This part takes the drive from a small motor's 1.0 mm shaft at up to 32,500 rpm and 1.15 mN m, and turns a greased 50-tooth plastic wheel 5.56 times slower. From the motor's front face, the shaft stands 3.0 mm high with a knurl 1.1 mm over its ridges between 0.95 and 1.55 mm, a 4.0 mm nose rises to 0.8 mm, and the wheel (module 0.19 mm, 20°, axis 5.6 mm away) lies between 1.9 and 2.6 mm, with nothing above it until 4.65 mm. It is pushed on by hand press with no measuring, 200,000 times a year.

A ratio of 5.56 against 50 teeth makes it 9 teeth. At module 0.19 mm that is very small, so the teeth are shifted out by 0.55 module. This avoids undercut and leaves 0.23 mm between the shaft and the tooth roots. The tooth load is only 1.15 / 0.854 = 1.3 N, which plain PA6 carries, and it fills the fine teeth.

A knurl under such a thin wall would spread the teeth. The grip is therefore moved into a hub below them, 2.8 mm across and 0.7 mm high, which covers the whole knurl.

The bore is blind and 2.05 mm deep. Pressing stops when the shaft meets its floor, which puts the hub 0.15 mm above the motor's nose without a gauge. The 0.5 mm cap also takes a single central gate, so no weld line forms in the teeth.

The model, in OpenSCAD:

```openscad
// Motor pinion. Closed at the top, and pressed on until the shaft meets the floor; only the hub grips. Origin: the hub's underside.

$fn = 96;
eps = 0.01;

BORE_LEAD_IN = 0.1;  // at the mouths of bearings and pilots

// motor pinion to first gear
MODULE = 0.19;
PINION_TEETH = 9;
SHIFT = 0.55;
PINION_ADDENDUM = 0.85;
WHEEL_ADDENDUM = 1.0;

PRESSURE_ANGLE = 20;
TIP_CLEARANCE = 0.2;  // modules
PINION_ROOT_ROUND = 0.25;  // modules from the root to where its round runs into the flank, but at least up to the base circle, which here is 0.38
BACKLASH = 0.1;  // modules, shared by the two gears
MOTOR_SHAFT_D = 1.0;
PINION_BORE_L = 2.05;  // the shaft's end stops on the bore's floor
PINION_CAP = 0.5;
PINION_HUB_D = 2.8;
PINION_HUB_H = 0.7;

FLANK_STEPS = 12;
ARC_STEPS = 12;

function polar(radius, angle) = radius * [cos(angle), sin(angle)];

// An involute outline with round roots, with a tooth at `first` degrees.
module teeth(m, count, shift, addendum, mate_addendum, root_round, first) {
    deg = 180 / PI;
    base = m * count / 2 * cos(PRESSURE_ANGLE);
    root = m * (count / 2 + shift - mate_addendum - TIP_CLEARANCE);
    tip = m * (count / 2 + shift + addendum);
    half = ((PI / 2 + 2 * shift * tan(PRESSURE_ANGLE) - BACKLASH / 2) / count
            + tan(PRESSURE_ANGLE)) * deg - PRESSURE_ANGLE;
    start = sqrt(pow(max((root + root_round * m) / base, 1), 2) - 1);
    end = sqrt(pow(tip / base, 2) - 1);

    // [radius, angle from the tooth's middle], from foot to tip
    flank = [for (i = [0 : FLANK_STEPS])
        let (t = start + (end - start) * i / FLANK_STEPS)
        [base * sqrt(1 + t * t), half - t * deg + atan(t)]];
    step = 360 / count;
    tip_half = flank[FLANK_STEPS][1];

    // the root's round, centred on the middle of the gap
    foot = polar(flank[0][0], step / 2 - flank[0][1]);
    centre = (foot * foot - root * root) / (2 * (foot[0] - root));
    round_r = centre - root;
    sweep = atan2(foot[1], centre - foot[0]);

    polygon([for (k = [0 : count - 1])
        let (mid = first + k * step, gap = mid + step / 2)
        each concat(
            [for (p = flank) polar(p[0], mid - p[1])],
            [for (i = [1 : ARC_STEPS - 1])
                polar(tip, mid + tip_half * (2 * i / ARC_STEPS - 1))],
            [for (i = [FLANK_STEPS : -1 : 0])
                polar(flank[i][0], mid + flank[i][1])],
            [for (i = [1 : ARC_STEPS - 1])
                polar(centre, gap)
                + polar(round_r, gap + 180 + sweep * (1 - 2 * i / ARC_STEPS))]
        )]);
}

// A tooth points toward the mating wheel.
module pinion_teeth(toward) {
    teeth(MODULE, PINION_TEETH, SHIFT, PINION_ADDENDUM, WHEEL_ADDENDUM, PINION_ROOT_ROUND, toward);
}

// The cone that opens a hole of diameter d in the face z = 0, the hole lying below.
module mouth(d, lead_in) {
    translate([0, 0, -2 * lead_in])
        cylinder(h = 2 * lead_in + eps, r1 = d / 2 - lead_in, r2 = d / 2 + lead_in + eps);
}

difference() {
    union() {
        cylinder(d = PINION_HUB_D, h = PINION_HUB_H);
        translate([0, 0, PINION_HUB_H - eps])
            linear_extrude(PINION_BORE_L + PINION_CAP - PINION_HUB_H + eps)
                pinion_teeth(180);
    }
    translate([0, 0, -eps])
        cylinder(d = MOTOR_SHAFT_D, h = PINION_BORE_L + eps);
    rotate([180, 0, 0])
        mouth(MOTOR_SHAFT_D, BORE_LEAD_IN);
}
```
